- Job: carry the rim of a robot's plastic deck all round when a child steps on it with 200 N.
- Heights count from the chassis plate it stands on, angles from +x, rear at 90°.
- Deck: flat seat at 48, rim radius 188.3.
- Six lugs: inner faces at radius 188.15; feet 24 wide and 5 high reach inward under the hoop, at 22.5°, 157.5°, 202.5°, 247.5°, 292.5° and 337.5°.
- A lamp strip sticks to the outside, from 28.5 to 36.5.
- Leads cross underneath: four at 90°, within 25 of that line, one near 218° and two near 308°, up to 20 high. Sensors stand outside every 45° from 0°.
- Seen faintly through a gap; dry, indoors.
- 60 a year.

A ring this thin and wide is best cut flat and rolled, so the hoop is a laser-cut strip of 1.9 mm aluminium 5052, anodised black. Its outer radius of 188 mm leaves a glue line to the lugs, and its height of 48 mm reaches the deck's seat.

Leads pass under arches 28° wide and 26 mm high, repeated every 45°. They clear the highest lead, and end 2.5 mm below the lamp strip, which therefore has an unbroken wall behind it.

Over an arch the strip is a beam 22 mm high on a 91 mm span. A foot in the middle gives 200 x 91 / 4 = 4,550 N mm on 153 mm³, or 30 MPa. The curve adds some twist, but 5052-H32 yields only near 190 MPa.

Notches of 7.6° by 5.3 mm straddle the lugs' feet. The ends meet with a 0.5 mm gap at 22.5°, where a lug holds both.

CAD program (FreeCAD, mm):

```python
"""Deck hoop. Stands on the chassis plate, at z = 0, and carries the deck's rim all round; leads pass under its arches.
HOOP_TOP and UPPER_TOP, the plate's top, count from the floor."""

import FreeCAD as App
import Part
from FreeCAD import Vector

THIN = 1.9
RANGER_ANGLES = range(0, 360, 45)
LUG_ANGLES = (22.5, 157.5, 202.5, 247.5, 292.5, 337.5)
RING_GAP = 0.5
HOOP_R, HOOP_TOP, HOOP_ARCH, HOOP_NOTCH = 188, 251, (28, 26), (7.6, 5.3)  # arch and notch: degrees and height
UPPER_TOP = 203
ORIGIN, UP = Vector(0, 0, 0), Vector(0, 0, 1)

HOOP_H, HOOP_SEAM = HOOP_TOP - UPPER_TOP, LUG_ANGLES[0]
HOOP_CUTS = [(angle, *HOOP_ARCH) for angle in RANGER_ANGLES] + [(angle, *HOOP_NOTCH) for angle in LUG_ANGLES]  # middle, degrees, height

hoop = Part.makeCylinder(HOOP_R, HOOP_H).cut(Part.makeCylinder(HOOP_R - THIN, HOOP_H))
for middle, span, height in HOOP_CUTS:
    sector = Part.makeCylinder(HOOP_R + 2 * THIN, 2 * height, Vector(0, 0, -height), UP, span)
    hoop = hoop.cut(sector.rotated(ORIGIN, UP, middle - span / 2))
gap = Part.makeBox(4 * THIN, RING_GAP, HOOP_H, Vector(HOOP_R - 2 * THIN, -RING_GAP / 2, 0))
hoop = hoop.cut(gap.rotated(ORIGIN, UP, HOOP_SEAM))  # its ends meet on a lug

result = hoop
Part.show(result)
```
